- The visible button of a small drone: it passes a finger's push to a switch inside.
- Datum: top of the switch's plunger when free, z up.
- Plunger: 3.5 mm across, 0.25 mm of travel, works at about 1.6 N. It stands well clear of the switch body, whose top is at z −5.9.
- Housing: 1.1 mm thick, outer face at about z 0.45, with a 6.4 mm round hole on the plunger's axis. The housing comes down over switch and button last.
- The button must not fall out when the craft is turned over.
- Indoor and dry outdoor use; 50,000 a year.

Nothing needs to fix this button if the housing traps it. It is a loose ABS cap with a 3.7 mm pocket that drops over the plunger, 0.1 mm clear a side.

A 7.6 mm flange stays under the 6.4 mm hole, so the cap cannot leave even when pushed to one side. The flange's top lies about 0.5 mm below the housing's inner face, and the button rests on the plunger without being pressed.

The 6 mm crown passes the hole with 0.2 mm a side. It ends about 0.75 mm above the surface, three times the switch's travel, so a finger can always press it home. Its edge is rounded 0.6 mm.

The shape is turned about one axis and opens downward, so a plain two-part injection mould makes it.

CAD program (build123d, mm):

```python
"""Power button. Lies loose on the switch; its flange keeps it under the shell."""

import math
from build123d import *

PLAY = 0.1  # a side, in moulded fits
BUTTON_D = 6
PLUNGER_D = 3.5


def corners(points):
    for k, p in enumerate(points):
        a, c, b = (Vector(*q[:2]) for q in (points[k - 1], p, points[(k + 1) % len(points)]))
        yield c, (c - a).normalized(), (b - c).normalized(), p[2] if len(p) > 2 else 0


def outline(points, z=0, curved=0):
    """A closed wire at height z. The first `curved` points lie on one smooth curve."""
    runs = []
    for c, u, v, r in corners(points):
        c, turn = c + Vector(0, 0, z), math.radians(u.get_angle(v))
        cut = r * math.tan(turn / 2)
        runs.append([c - u * cut, c + (v - u).normalized() * r * (1 / math.cos(turn / 2) - 1), c + v * cut] if r else [c])
    if curved:
        runs[:curved] = [[run[0] for run in runs[:curved]]]
    edges = []
    for k, run in enumerate(runs):
        if len(run) > 1:
            edges.append(Edge.make_spline(run, parameters=list(range(curved))) if curved and not k else Edge.make_three_point_arc(*run))
        edges.append(Edge.make_line(run[-1], runs[(k + 1) % len(runs)][0]))
    return Wire(edges)


def post(at, d, z0, z1, slope=0):
    """A round post or hole of diameter d at z0, narrowing by slope toward z1."""
    base, high = Plane((*at, z0), x_dir=(1, 0, 0), z_dir=(0, 0, z1 - z0)), abs(z1 - z0)
    return Solid.make_cone(d / 2, d / 2 - slope * high, high, base) if slope else Solid.make_cylinder(d / 2, high, base)


def turned(profile, angle=360, start=0):
    """A profile of (r, z) turned about z."""
    return Solid.revolve(Face(Plane.XZ * outline(profile)), angle, Axis.Z).rotate(Axis.Z, start)


SUBTRACT = Mode.SUBTRACT

with BuildPart() as button:
    add(turned([(0, -2.2), (BUTTON_D / 2 + 0.8, -2.2), (BUTTON_D / 2 + 0.8, -1.15), (BUTTON_D / 2, -1.15), (BUTTON_D / 2 - 0.05, 1.2, 0.6), (0, 1.2)]))
    add(post((0, 0), PLUNGER_D + 2 * PLAY, -2.2, 0), mode=SUBTRACT)

result = button.part
```
